Design the fixed, internally toothed ring of a planetary stage. It is also the gearbox's outer wall between two housings 39 mm apart. Heights start at its rear face.

1. Three planets of 36 teeth, module 0.9, 20 degrees, 22 mm wide, circle at a radius of 27 mm with their middle at 19. A cage 82 mm across turns with them.
2. Both housings are 115 mm outside and enter the ring with a spigot of 89.985 mm, 2.5 long.
3. Rear: six M6 screws on a 100 mm circle from 0 degrees, reaching 8 mm in; a 5 mm dowel at 270 degrees, reaching 4.75.
4. Front: eight M6 screws on the same circle from 22.5 degrees, reaching 10 mm in; a 5 mm dowel at 0 degrees, also 10.
5. The spigots do the centring; the dowels only set the angle.
6. Torque on the teeth: 176 N m, and 352 in an emergency stop.
7. 1,500 a year, in a shop without a machine for shaping internal teeth or a tooth grinder.

The orbit fixes the tooth count: 2 x 27 / 0.9 + 36 = 96. Without a shaper, broaching is the way to cut them, and a broach must run straight through. The 90 mm recesses, 3 mm deep at each end, are therefore wider than the 88.7 mm tooth roots, and also take the two spigots. That leaves 33 mm of teeth for planets 22 mm wide.

The ring is turned from 42CrMo4 tube already tempered to 300 HB, so no later heat treatment distorts the unground teeth. Each mesh carries 176 / (3 x 0.0432) = 1,360 N. The roots are full rounds, 1.28 modules deep, to keep the notch mild.

At 115 mm outside, 13 mm of wall stands behind the roots. It holds M6 threads 12 mm deep from both ends, with 2.6 mm between thread and tooth root. The dowel holes are 5.3 mm, free on the 5 mm dowels, so they don't fight the spigots.

The part in CadQuery (millimetres):

```python
"""Ring gear."""

import math
import cadquery as cq

EDGE = 0.5
MOUTH = 0.3
DRILL_POINT = 140
PITCH = {3: 0.5, 5: 0.8, 6: 1, 8: 1.25, 10: 1.5}
M6_THREAD = 12
DOWEL_L = 20
DOWEL_FREE = 5.3
DOWEL_DEPTH = DOWEL_L / 2 + 0.5
BODY_D = 115
X_JOINT = 57.5
X_RING = 68
X_FRONT = 107
PRESSURE_ANGLE = 20
PLATE_T = X_RING - X_JOINT
SEAT_SCREWS, SEAT_DOWEL_ANGLE = 6, 270
MODULE = 0.9
SUN_TEETH = 24
PLANET_TEETH = 36
BACKLASH = 0.04
RING_TEETH = SUN_TEETH + 2 * PLANET_TEETH
TOOTH_CHAMFER = 0.4
RING_L = X_FRONT - X_RING  # the ring is broached in steel tempered to 300 HB and left without nitriding
RING_DEDENDUM = 1.28  # modules, to the bottom of a full round root
RING_SPIGOT_D = 90
RING_RECESS = 3
SCREW_CIRCLE = 100
FRONT_SCREWS = 8
FRONT_DOWEL_ANGLE = 0


def polar(radius, angle):
    return radius * math.cos(math.radians(angle)), radius * math.sin(math.radians(angle))


def ring_of(circle, count, first=0):
    return [polar(circle / 2, first + 360 / count * k) for k in range(count)]


def point_of(d):
    """The length of a drill's point."""
    return d / 2 / math.tan(math.radians(DRILL_POINT / 2))


def core_of(size):
    return round(size - PITCH[size] + 0.01, 1)


def drilled_for(size, depth):
    return depth + 3 * PITCH[size]


SEAT_SCREW_POINTS = ring_of(SCREW_CIRCLE, SEAT_SCREWS)
FRONT_SCREW_POINTS = ring_of(SCREW_CIRCLE, FRONT_SCREWS, 180 / FRONT_SCREWS)
SEAT_DOWEL = polar(SCREW_CIRCLE / 2, SEAT_DOWEL_ANGLE)
FRONT_DOWEL = polar(SCREW_CIRCLE / 2, FRONT_DOWEL_ANGLE)
SEAT_DOWEL_DEPTH = (DOWEL_L - PLATE_T) / 2 + 1


def chamfered(rows, side):
    """An outline as (radius, z) with its chamfers cut. side is 1 for an outside and -1 for a bore."""
    corners = [cq.Vector(row[0] / 2, row[1]) for row in rows]
    corners = [corners[0] - cq.Vector(side, 0), *corners, corners[-1] - cq.Vector(side, 0)]
    points = []
    for row, before, corner, after in zip(rows, corners, corners[1:], corners[2:]):
        cut = [corner + (other - corner).normalized() * row[2] for other in (before, after)] if len(row) > 2 else [corner]
        points += [(p.x, p.y) for p in cut]
    return points


def turned(outside, bore):
    """The half section between outside and bore, revolved about z."""
    points = chamfered(outside, 1) + chamfered(bore, -1)[::-1]
    return cq.Workplane("XZ").polyline(points).close().revolve(360, (0, 0), (0, 1))


def plain(d, length, edge=EDGE):
    return [(d, 0, edge), (d, length, edge)]


def tapped(size, depth, mouth=MOUTH):
    """A hole from z = 0 downward with a chamfered mouth; the core drill runs on below it."""
    core, core_depth = core_of(size), drilled_for(size, depth)
    rows = [(core, -core_depth), (core, -depth), (size, -depth), (size, -mouth), (size + 2 * mouth, 0)]
    return turned(rows, [(0, -core_depth - point_of(core)), (0, 0)])


def drilled(d, depth, mouth=MOUTH):
    return turned([(d, -depth), (d, -mouth), (d + 2 * mouth, 0)], [(0, -depth - point_of(d)), (0, 0)])


def on_top(z, points, tool):
    return (
        cq.Workplane("XY", origin=(0, 0, z))
        .pushPoints(points)
        .eachpoint(lambda loc: tool.val().moved(loc), True)
    )


def from_below(z, points, tool):
    return on_top(z, points, tool.rotate((0, 0, 0), (1, 0, 0), 180))


def spur_flank(teeth, low, high, thinning):
    """An involute flank as (radius, angle from the tooth's middle), from low to high."""
    pitch, alpha = MODULE * teeth / 2, math.radians(PRESSURE_ANGLE)
    base = pitch * math.cos(alpha)
    half = (math.pi * MODULE / 2 - thinning) / (2 * pitch) + math.tan(alpha) - alpha
    first, last = (math.sqrt(max((r / base) ** 2 - 1, 0.01)) for r in (low, high))
    rolls = [first + (last - first) * k / 4 for k in range(5)]
    return [(base * math.hypot(1, t), math.degrees(half - t + math.atan(t))) for t in rolls]


def spur_outline(teeth, flank, crest, first=0):
    """All teeth of a wheel."""
    step, edges = 360 / teeth, []
    root = flank[0][0]
    for middle in (first + step * k for k in range(teeth)):
        rising = [cq.Vector(*polar(r, middle - a)) for r, a in flank]
        falling = [cq.Vector(*polar(r, middle + a)) for r, a in flank[::-1]]
        bottom = cq.Vector(*polar(root, middle + step / 2))
        following = cq.Vector(*polar(root, middle + step - flank[0][1]))
        edges += [
            cq.Edge.makeSpline(rising),
            cq.Edge.makeThreePointArc(rising[-1], cq.Vector(*polar(crest, middle)), falling[0]),
            cq.Edge.makeSpline(falling),
            cq.Edge.makeThreePointArc(falling[-1], bottom, following),
        ]
    return cq.Wire.assembleEdges(edges)


RING_TIP_D = MODULE * (RING_TEETH - 2)
RING_FLANK = spur_flank(RING_TEETH, RING_TIP_D / 2 - 0.1, MODULE * (RING_TEETH / 2 + 1), -BACKLASH / 2)
RING_ROOT_R = MODULE * (RING_TEETH / 2 + RING_DEDENDUM)
RING_OUTSIDE = plain(BODY_D, RING_L, 0.2)
RING_BORE = [(RING_SPIGOT_D, 0, EDGE), (RING_SPIGOT_D, RING_RECESS), (RING_TIP_D, RING_RECESS, TOOTH_CHAMFER),
             (RING_TIP_D, RING_L - RING_RECESS, TOOTH_CHAMFER), (RING_SPIGOT_D, RING_L - RING_RECESS), (RING_SPIGOT_D, RING_L, EDGE)]

teeth = (
    cq.Workplane("XY")
    .add(spur_outline(RING_TEETH, RING_FLANK, crest=RING_ROOT_R, first=180 / RING_TEETH))
    .toPending()
    .extrude(RING_L)
)

result = (
    turned(RING_OUTSIDE, RING_BORE)
    .cut(teeth)
    .cut(on_top(RING_L, FRONT_SCREW_POINTS, tapped(6, M6_THREAD)))
    .cut(on_top(RING_L, [FRONT_DOWEL], drilled(DOWEL_FREE, DOWEL_DEPTH)))
    .cut(from_below(0, SEAT_SCREW_POINTS, tapped(6, M6_THREAD)))
    .cut(from_below(0, [SEAT_DOWEL], drilled(DOWEL_FREE, SEAT_DOWEL_DEPTH)))
)
```
